The input gear of a 4:1 reducer sits on the front end of an air motor's rotor, turns at about 28,800 rpm running free and passes 0.137 N m at stall. It drives three planets of 20 teeth, module 0.3, 20 degrees pressure angle, on axes 6 mm from its own. Measured forward from the rotor's front bearing, the planets lie at 0.6 to 4.6 mm, the rotor's 3.51 mm seat ends at 4.8 mm and the carrier's recess, 7.5 mm across, has its floor at 5.9 mm; the bearing's inner ring is 5.6 mm outside, with the standing outer ring from 6 mm. It runs in grease, and 1,000 a year will be made.

At 6 mm centres and module 0.3, the two gears share 40 teeth, so the sun has 20 like its planets. Its teeth are 4.4 mm wide and reach 0.2 mm past the planets at each end, so a small axial error costs no contact.

The 6.6 mm tooth tips would rub on the bearing's standing outer ring. A collar 5.2 mm across and 0.4 mm long therefore touches the inner ring only. It is just smaller than the 5.25 mm tooth roots, so the hob runs out over it.

There is no room for a key: between the bore and the tooth roots the wall is 0.87 mm. The 3.5 mm bore presses on the 3.51 mm seat instead, and needs only 137 / 1.75 = 78 N of friction to pass the stall torque.

The gear is turned, hobbed, nitrided against wear and honed. 31CrMoV9 suits this, as nitriding hardly distorts so small a part.

CAD program (CadQuery, mm):

```python
"""Sun. Its z runs rearward from its front end; the rotor's front bearing lies at z = 4.8."""

from math import acos, cos, degrees, radians, sin, tan
import cadquery as cq

FINE_EDGE = 0.1
MODULE, PRESSURE_ANGLE, BACKLASH = 0.3, 20, 0.02
SUN_TEETH = 20
SUN_BORE, SUN_W, SUN_L = 3.5, 4.4, 4.8
ROTOR_COLLAR_D = 5.2


def polar(r, angle):
    return r * cos(radians(angle)), r * sin(radians(angle))


def flank(teeth, outer_r, thinning, count=3):
    """Points (radius, half angle) up an involute tooth's flank."""
    pitch_r = MODULE * teeth / 2
    base_r = pitch_r * cos(radians(PRESSURE_ANGLE))
    roll = lambda r: degrees(tan(acos(base_r / r)) - acos(base_r / r))
    radii = [base_r + (outer_r - base_r) * k / (count - 1) for k in range(count)]
    return [(r, 90 / teeth - degrees(thinning / 2 / pitch_r) + roll(pitch_r) - roll(r)) for r in radii]


def tooth_gaps(teeth, width):
    """The gaps of a spur gear that has a tooth on +x."""
    pitch_r = MODULE * teeth / 2
    side = [(r, 180 / teeth - a) for r, a in flank(teeth, pitch_r + 1.25 * MODULE, BACKLASH)]
    floor_r = pitch_r - 1.25 * MODULE
    left = [polar(r, a) for r, a in side]
    right = [polar(r, -a) for r, a in side]
    gap = (
        cq.Workplane("XY")
        .moveTo(*polar(floor_r, -side[0][1]))
        .lineTo(*right[0])
        .threePointArc(right[1], right[2])
        .lineTo(*left[2])
        .threePointArc(left[1], left[0])
        .lineTo(*polar(floor_r, side[0][1]))
        .close()
        .extrude(width)
        .val()
    )
    return (
        cq.Workplane("XY")
        .polarArray(0, 180 / teeth, 360, teeth)
        .eachpoint(lambda loc: gap.moved(loc))
    )


tip_r = MODULE * (SUN_TEETH + 2) / 2
collar_r = ROTOR_COLLAR_D / 2
bore_r = SUN_BORE / 2

sun = (
    cq.Workplane("XZ")
    .polyline(
        [
            (tip_r - FINE_EDGE, 0),
            (tip_r, FINE_EDGE),
            (tip_r, SUN_W - FINE_EDGE),
            (tip_r - FINE_EDGE, SUN_W),
            (collar_r, SUN_W),
            (collar_r, SUN_L - FINE_EDGE),
            (collar_r - FINE_EDGE, SUN_L),
            (bore_r + FINE_EDGE, SUN_L),
            (bore_r, SUN_L - FINE_EDGE),
            (bore_r, FINE_EDGE),
            (bore_r + FINE_EDGE, 0),
        ]
    )
    .close()
    .revolve(360, (0, 0, 0), (0, 1, 0))
    .cut(tooth_gaps(SUN_TEETH, SUN_W))
)

result = sun
```
